- Joins a running robot's chest to its waist joint and carries the two drives that tilt the chest. 50 a year.
- Datum: waist joint centre. X forward, Y left, Z up, mm.
- Joint block below: 17.9 square, 15 high. It hangs on a fore-and-aft Ø6 pin, 36 long, in two bushes of Ø8 outside, centred at x = ±13, with 1 mm flanges against the block. Two ears of the fork below hold the block at y = ±10 to ±16; they are 18 wide and rounded at R9 about the centre. Tilt is 20° each way.
- Drives: Ø60, axes fore and aft at y = ±31, z = 47.5, backs at x = −14. Each back has a Ø50 recess for centring, six M2.5 threads on Ø55.5 and two 2.5 dowels. A cable notch, 14 wide, breaks the recess's edge on the side facing y = 0. Plugs must be reachable from behind.
- Chest floor: underside at z = 85. M4 screws come down at x = −3 and 16, y = ±44.
- Peak torques: 62 N·m about Z, 128 about Y, 116 about X.

Three faces have to agree here: drive backs, chest floor and pin bores. Milling them from one 7075-T6 billet avoids joints between them.

An 8 mm wall carries both drives. Ø38 windows open onto their plugs. Broken rims, 1 mm high, centre the drives. Each rim's inner arc crosses the 14 mm cable notch, so it is 20 mm wide and bears on 3 mm of the recess at each side. An arc of 12 mm would end 1 mm short of the recess at each side and touch nothing, and the outer arc alone can't stop a drive moving outward. A 7 mm flange along the top takes the four M4 screws.

Twist about Z is what loads the joint end hardest. It reaches the pin as a couple over 26 mm: 62 / 0.026 = 2.4 kN sideways on each lug. The lugs are 15 mm wide at the pin and flare upward into a keel 40 mm wide. The keel fills the wedge under the drives and is hollowed to clear them by 0.5 mm, so it uses room that nothing else needs. The rear lug is 12 mm thick and the front one 8. Between them, 20 mm is free for the joint block and the bushes' two flanges, which leaves 0.1 mm of play.

I estimate 145 MPa at peak twist; a load test has to confirm it.

CAD program (build123d, mm):

```python
"""Waist block."""

import math
from dataclasses import dataclass, replace
from build123d import *

LEFT, RIGHT = 1, -1
HAND_OF = {LEFT: "Left", RIGHT: "Right"}
CLEARANCE = {2: 2.2, 2.5: 2.7, 3: 3.2, 4: 4.3, 5: 5.3}  # ISO 273, fine
CAP_HEAD = {2: 3.8, 2.5: 4.5, 3: 5.5, 4: 7, 5: 8.5, 6: 10}  # ISO 4762
SLIP = 0.04
PIN_FIT = 0.02


@dataclass(frozen=True)
class Module:
    """A hollow joint module: Z runs from its open back to its output flange, and the cable notch lies at +X."""
    name: str
    family: str  # modules of one family share gears, bearing housing, flange and driver
    d: float
    pcd: float  # of tie and mounting screws
    screw: float
    ties: tuple
    mounts: tuple
    ears: tuple  # of the driver board
    bay: float  # room for plugs behind the board
    stator: tuple  # outside, air gap, rotor bore
    stack: float
    winding: float  # length over the end turns
    shield: float  # wall between motor and gears
    rotor_bearing: tuple  # bore, outside, width
    gears: tuple  # sun, ring, length
    faces: tuple  # tooth width of the first and the output stage
    bearing: tuple  # crossed rollers: bore, outside, width
    flange_d: float
    out_pcd: float
    out_screw: float
    outs: tuple
    tube: float
    magnet: tuple  # the output encoder's ring: outside, thickness
    torque: tuple  # motor: rated, peak, N m
    rpm: float
    grams: tuple  # stator, rotor, gear set, crossed rollers
    dowels: tuple = (105, 255)  # take the housing's torque, at the ring gear and at the link
    foot: tuple = ()  # mounting flange at the back: diameter, screw circle, thickness
    nose: float = 1  # height of the front pilot
    fins: tuple = ()  # where the cooling grooves in the housing start

    board = property(lambda m: m.bay + BOARD)
    motor = property(lambda m: m.board + ENCODER_GAP)
    stack_z = property(lambda m: m.motor + (m.winding - m.stack) / 2)
    hub_z = property(lambda m: m.motor + MAGNET)
    web = property(lambda m: m.motor + m.magnet[1] + MAGNET_GAP)
    boss = property(lambda m: m.web + HUB_WEB + 1)
    face = property(lambda m: m.motor + m.winding + 0.5 + m.shield)
    first_stage = property(lambda m: (m.face + SUN_COLLAR, m.face + SUN_COLLAR + m.faces[0]))
    output_stage = property(lambda m: (m.first_stage[1] + STAGE_GAP, m.first_stage[1] + STAGE_GAP + m.faces[1]))
    bearing_z = property(lambda m: m.face + m.gears[2])
    front = property(lambda m: m.bearing_z + m.bearing[2] + LIP)
    length = property(lambda m: m.front + FLANGE - LIP)
    gear_pilot = property(lambda m: m.pcd - 2 * m.screw - 0.5)
    pilot = property(lambda m: m.flange_d + 6)
    out_pilot = property(lambda m: m.tube + 3)
    mount_pcd = property(lambda m: m.foot[1] if m.foot else m.pcd)
    phases = property(lambda m: ring_of((m.stator[0] + m.stator[1]) / 2, PHASE_ANGLES))
    bridge = property(lambda m: (both(GAP_PAD[0] / 2), [m.phases[1][1] + y for y in both(GAP_PAD[1] / 2)]))  # the driver's power stage
    sensor_pins = property(lambda m: ring_of((m.stator[0] + m.stator[1]) / 2, SENSOR_ANGLES))
    key = property(lambda m: ring_of(m.stator[0] - STATOR_KEY[0] + 2 * STATOR_KEY[1], [m.ears[0] + KEY_ANGLE]))
    shoulders = property(lambda m: [(m.bearing[0] + m.bearing[1] + way * m.bearing[2]) / 2 for way in (-1, 1)])
    tube_bore = property(lambda m: m.tube - 2 * TUBE_WALL)
    ratio = property(lambda m: (1 + m.gears[1] / m.gears[0]) ** 2)  # two like planetary stages


BOARD = 1.6
ENCODER_GAP = 2
MAGNET = 1.5
HUB_WEB = 3
LIP = 1.5
FLANGE = 3
TUBE_WALL = 0.4
PHASE_ANGLES = (-26, -40, -54)
SENSOR_ANGLES = (-7, -14)
STATOR_KEY, KEY_ANGLE = (4.4, 0.9, 4), -18  # a half-round rib clocks the stator's pins to the driver: diameter, height, length
SUN_COLLAR = 0.6
STAGE_GAP = 1.9
MAGNET_GAP = 0.4
GAP_PAD = (26, 19, 1.5)
KNEE_MODULE = Module("Large", "Leg", 80, 75, 3, tuple(range(0, 360, 60)), tuple(range(30, 360, 60)), (60, 240), 7.4, (70, 51, 40), 21, 28, 1.5,
                     (15, 24, 5), (16, 68, 18), (3, 10), (50, 66, 8), 56, 38, 5, (45, 135, 225, 315), 12, (19, 3.5), (1.6, 5), 4200, (310, 127, 420, 80),
                     fins=tuple(range(17, 33, 4)))
YAW_MODULE = replace(KNEE_MODULE, name="Medium", stack=10, winding=17, torque=(0.75, 2.4), rpm=4800, grams=(180, 70, 420, 80), fins=())
ARM_MODULE = Module("Small", "Arm", 54, 49.5, 2.5, (0, 90, 180, 270), (45, 135, 225, 315), (90, 270), 6.4, (45, 32, 24), 13, 20, 1.5,
                    (10, 15, 4), (10.5, 42, 11), (2, 4), (30, 41, 5), 34, 21, 4, (60, 180, 300), 7, (14, 2.5), (0.33, 1.05), 4800, (82, 38, 115, 20), dowels=(157.5, 202.5))
ANKLE_MODULE = replace(YAW_MODULE, name="Compact", family="Ankle", d=60, pcd=55.5, screw=2.5, bay=6.4, stator=(50, 36, 28), stack=15, winding=22,
                       rotor_bearing=(10, 15, 4), gears=(12, 48, 11), faces=(2, 4.5), bearing=(34, 50, 8), flange_d=40, out_pcd=24, out_screw=4, tube=7,
                       magnet=ARM_MODULE.magnet, torque=(0.54, 1.7), rpm=4800, grams=(115, 50, 160, 55), nose=3)
ROLL_PIN = 6
BUSH_WALL = 1
ROLL_LUG, LUG_HALF, LUG_ROOT = (10, 18), 7.5, 6.5  # the last is the radius at their roots
WAIST_WALL_X, WAIST_MODULE, WAIST_TOP_X = (-22, -14), (31, 47.5), 22
WAIST_KEEL_Y, WAIST_KEEL_Z = 20, (15, 30)
WAIST_SCREWS = [(x, y) for x in (-3, 16) for y in (-44, 44)]
FLOOR_Z = (85, 91)
X, Y, Z = Vector(1, 0, 0), Vector(0, 1, 0), Vector(0, 0, 1)
CUT = Mode.SUBTRACT
FAR = 500


def across(axis, at):
    """The sketch plane square to an axis; its coordinates are the two other axes, in the order x, y, z."""
    return {"x": Plane.YZ.offset(at), "y": Plane.XZ.offset(-at), "z": Plane.XY.offset(at)}[axis]


def polygon(corners, grow=0):
    """A sketch through corners (u, v) or (u, v, radius)."""
    with BuildSketch() as sketch:
        with BuildLine():
            Polyline(*[c[:2] for c in corners], close=True)
        make_face()
        for u, v, radius in (c for c in corners if len(c) > 2):
            fillet(sketch.vertices().sort_by_distance((u, v, 0))[0], radius)
        if grow:
            offset(amount=grow, kind=Kind.INTERSECTION)
    face = sketch.face()
    return face if face.normal_at().Z > 0 else -face


def oblong(u, v, radius=0):
    """A rectangle over the spans u and v."""
    size = abs(u[1] - u[0]), abs(v[1] - v[0])
    with BuildSketch() as sketch:
        with Locations((sum(u) / 2, sum(v) / 2)):
            RectangleRounded(*size, radius) if radius else Rectangle(*size)
    return sketch.sketch


def discs(d, *centres):
    with BuildSketch() as sketch:
        with Locations(*(centres or [(0, 0)])):
            Circle(d / 2)
    return sketch.sketch


def slots(width, *lines):
    """Round-ended slots, each from one centre to the other."""
    with BuildSketch() as sketch:
        for a, b in lines:
            with Locations(((a[0] + b[0]) / 2, (a[1] + b[1]) / 2)):
                SlotCenterToCenter(math.dist(a, b), width, rotation=math.degrees(math.atan2(b[1] - a[1], b[0] - a[0])))
    return sketch.sketch


def both(half):
    return -half, half


def ring_of(pcd, angles):
    return [(pcd / 2 * math.cos(math.radians(a)), pcd / 2 * math.sin(math.radians(a))) for a in angles]


def pad(axis, span, sketch, mode=Mode.ADD, at=Location()):
    """Extrudes a sketch over a span along an axis."""
    way = (at * Pos({"x": X, "y": Y, "z": Z}[axis])).position - at.position
    return extrude(at * (across(axis, min(span)) * sketch), abs(span[1] - span[0]), dir=way, mode=mode)


def seat(at, axis, x_way=None, side=LEFT):
    """A place whose Z points along axis; on the right side, its mirror image."""
    flip = lambda v: Vector(Vector(v).X, side * Vector(v).Y, Vector(v).Z)
    x_way = x_way or (Y if abs(Vector(axis).X) > 0.9 else X)
    return Location(Plane(flip(at), flip(x_way), flip(axis)))


def spots(centres, z=0, at=Location(), flip=False):
    """Places for holes and screws on a plane; Z points out of each hole's mouth."""
    return [at * Pos(x, y, z) * Rot(180 * flip, 0, 0) for x, y in centres]


def bore(places, d, depth, above=0, mode=CUT):
    with Locations(*[place * Pos(0, 0, above) for place in places]):
        Cylinder(d / 2, depth + above, align=(Align.CENTER, Align.CENTER, Align.MAX), mode=mode)


def head_room(m):
    return m.screw + 0.1


def scallops(m, angles, span, at=Location()):
    """Recesses for screw heads, open to the rim."""
    pad("z", span, slots(CAP_HEAD[m.screw] + 0.5, *zip(ring_of(m.pcd, angles), ring_of(m.d + 1, angles))), CUT, at)


def spigot(m, at, within=None):
    """In a link: a rim that centres a module's back; it is broken off where a cutter has no room beside it."""
    rim = discs(m.stator[0] - SLIP) - discs(m.stator[0] - 3)
    pad("z", (0, 1), rim & within if within else rim, at=at)


def back_seat(m, at, plate, window, sunk=True):
    """In a link: the screw and dowel holes for a module's back, and a window on its plugs."""
    pad("z", (-plate, 0), window, CUT, at)
    if sunk:
        scallops(m, m.mounts, (-plate, head_room(m) - plate), at)
    bore(spots(ring_of(m.pcd, m.mounts), 0, at), CLEARANCE[m.screw], plate)
    bore(spots(ring_of(m.pcd, m.dowels), 0, at), m.screw - PIN_FIT, plate)


WAIST_TILT_AT = [seat((WAIST_WALL_X[1], side * WAIST_MODULE[0], WAIST_MODULE[1]), X, -side * Y) for side in HAND_OF]


def make_waist_block():
    """A wall for the two tilt modules, a flange under the chest's floor, and a keel that fills the wedge under the modules and rides on the joint block by two flared lugs.

    The yaw drive's peak puts 145 MPa on it, and its rated torque 45."""
    (back, front), (low, high), wide = WAIST_WALL_X, WAIST_KEEL_Z, WAIST_MODULE[0] + ANKLE_MODULE.d / 2 + 1
    half = [(LUG_HALF, -LUG_HALF, 5), (LUG_HALF, 0), (LUG_HALF + 6, low, LUG_ROOT), (WAIST_KEEL_Y, low), (WAIST_KEEL_Y, high)]
    keel = polygon(half + [(-y, *rest) for y, *rest in half[::-1]]) - discs(ANKLE_MODULE.d + 1, *[(y, WAIST_MODULE[1]) for y in both(WAIST_MODULE[0])])
    with BuildPart() as block:
        pad("x", WAIST_WALL_X, polygon([(-wide, FLOOR_Z[0]), (-wide, low, 24), (wide, low, 24), (wide, FLOOR_Z[0])]))
        pad("x", (back, WAIST_TOP_X), oblong(both(wide), (FLOOR_Z[0] - 7, FLOOR_Z[0])))
        pad("x", (back, ROLL_LUG[1]), keel)
        pad("x", both(ROLL_LUG[0]), oblong(both(FAR), (-FAR, low)), CUT)
        pad("x", (back, ROLL_LUG[1]), discs(ROLL_PIN + 2 * BUSH_WALL), CUT)
        for at in WAIST_TILT_AT:
            spigot(ANKLE_MODULE, at, oblong((-FAR, 0), both(14)) + oblong((0, FAR), both(10)))  # the inner arc bears on both sides of the cable notch
            back_seat(ANKLE_MODULE, at, front - back, discs(38), sunk=False)
        bore(spots(WAIST_SCREWS, FLOOR_Z[0]), 4, 7)
    return block.part


result = make_waist_block(*())
```
